Outdoor air has to go through a condenser and not round it. Datum: the fan's axis and the rear of a steel bulkhead; x to the right seen from the front, y rearward, z up.

- Propeller: 216 mm across, y = 126.5 to 162.5, with a 232 mm ring from y = 155.5. It goes in from the rear, last.
- Condenser: front at y = 173.5, 36.4 mm deep, x = -190 to 140, z = -119 to 133. It stands on the pan's floor. Its end plates, 1 mm thick, stand just outside that width and rise to z = 146.
- Cabinet: its rear lip has its inner face at y = 215.5 and reaches down to z = 131; its top is at z = 152.
- Bulkhead: 3.2 mm screw holes at (-102, 116), (118, 116) and (118, -96).
- Compressor: 99 mm across, axis at x = -175, y = 78.5. One foot reaches x = -96, at z = -105 to -102. Keep 5 mm away.

Warmed air mustn't return to the fan. Damp, outdoor air. Volume: 200,000 a year.

I mould a hood in polypropylene, which stands the damp, with 2.5 mm walls, and 2 mm ones round the throat and in the spacers. Its throat is 222 mm across, 3 mm clear of the blades, and 24 mm long. It ends 15 mm before the propeller's wider ring, so the fan can go in from the rear.

From the throat's front edge the hood widens from 260 to 335 mm and meets the condenser's face with a 0.8 mm gap. The pan serves as its floor. The roof runs on over the fins, 0.5 mm above them, to 0.8 mm from the cabinet's lip. Without it, warm air could rise out of the coil's open top and reach the fan again.

Three hollow spacers, 116.5 mm long, stand on the bulkhead. They taper from 26 to 15 mm for the mould, and the screws go in through them from the rear. The compressor's foot takes the place of a fourth.

The model, in FreeCAD:

```python
"""Shroud. Here the fan's axis is at x = 40, z = 150, and y = 0 is the hood's front, 116.5 mm behind the bulkhead's rear."""

import math

import FreeCAD as App
import Part
from FreeCAD import Vector

WALL = 2.5
GAP = 0.8
DEEP_DRAFT = 1
RIB_DRAFT = 0.6
STEEL = 1
CLEAR = 4.8
CAB_W, CAB_TOP, PAN_Z = 424, 303, 30
PAN_Y = (24, 388)
FLOOR = PAN_Z + STEEL
REAR = PAN_Y[1] - STEEL
COIL_END = 180
COND_X = -150
COND_Y = 345
FAN_X, FAN_Z = 40, 150
BULKHEAD_Y = 170
BULKHEAD_T = 1.5
BULKHEAD_BACK = BULKHEAD_Y + BULKHEAD_T
SHROUD_Y, SHROUD_X, SHROUD_TOP, ORIFICE_D, ORIFICE_L = 288, (-84, 176), 286, 222, 24
SHROUD_POST_L = SHROUD_Y - BULKHEAD_BACK
SHROUD_D = COND_Y - GAP - SHROUD_Y
SHROUD_POSTS = ((-62, 266), (158, 266), (158, 54))


def about(middle, width):
    return middle - width / 2, middle + width / 2


def inset(span, by):
    return span[0] + by, span[1] - by


def block(xs, ys, zs, taper=0):
    """A block or rib over three spans; with taper it thins from ys[0] toward ys[1]."""
    by = abs(ys[1] - ys[0]) * math.tan(math.radians(taper))
    ends = [(ys[0], xs, zs), (ys[1], inset(xs, by), inset(zs, by))]
    (y1, x1, z1), (y2, x2, z2) = sorted(ends)
    return Part.makeWedge(x1[0], y1, z1[0], z2[0], x2[0],
                          x1[1], y2, z1[1], z2[1], x2[1])


def turned(*profile):
    """A profile of (radius, y) revolved about y."""
    points = [Vector(r, y, 0) for r, y in profile]
    face = Part.Face(Part.makePolygon(points + points[:1]))
    return face.revolve(Vector(0, 0, 0), Vector(0, 1, 0), 360)


def post(length, d):
    """Outside and inside of a hollow spacer that stands on y = 0, with a screw through its floor."""
    tip, top = 7.5, length + WALL
    return (turned((0, 0), (tip, 0), (d / 2, length), (0, length)),
            turned((0, 0), (CLEAR / 2, 0), (CLEAR / 2, WALL), (tip - 2, WALL), (d / 2 - 2, top), (0, top)))


def shroud_body(wall):
    """The hood from orifice to condenser, less a wall; the pan is its floor."""
    depth = SHROUD_D
    points = [
        Vector(SHROUD_X[0], 0, 0),
        Vector(SHROUD_X[1], 0, 0),
        Vector(2 * COIL_END - SHROUD_X[1] + 4, 2 * depth, 0),
        Vector(2 * COND_X - SHROUD_X[0] - 6, 2 * depth, 0),
    ]
    outline = Part.Face(Part.makePolygon(points + points[:1]))
    if wall:
        outline = outline.makeOffset2D(-wall)
    return outline.extrude(Vector(0, 0, CAB_TOP)).common(
        block(about(0, CAB_W), (depth, -1), (FLOOR - wall, SHROUD_TOP - wall), DEEP_DRAFT)
    )


def orifice(wall):
    r = ORIFICE_D / 2 + wall
    return turned((0, ORIFICE_L), (r, ORIFICE_L), (r + 0.5, 6), (r + 3, 0), (0, 0))


outside, inside = post(SHROUD_POST_L, 26)
collar, throat = orifice(2), orifice(0)
fan = Vector(FAN_X, 0, FAN_Z)
shroud = shroud_body(0).cut(shroud_body(WALL))
# The roof runs on over the condenser's fins, so that its warm air isn't drawn back to the fan
shroud = shroud.fuse(block(inset((COND_X, COIL_END), GAP), (SHROUD_D, REAR - GAP - SHROUD_Y), (SHROUD_TOP - WALL, SHROUD_TOP), RIB_DRAFT))
shroud = shroud.fuse(collar.translated(fan)).cut(throat.translated(fan))
for x, z in SHROUD_POSTS:
    foot = Vector(x, -SHROUD_POST_L, z)
    shroud = shroud.fuse(outside.translated(foot)).cut(inside.translated(foot))

result = shroud.removeSplitter()
Part.show(result)
```
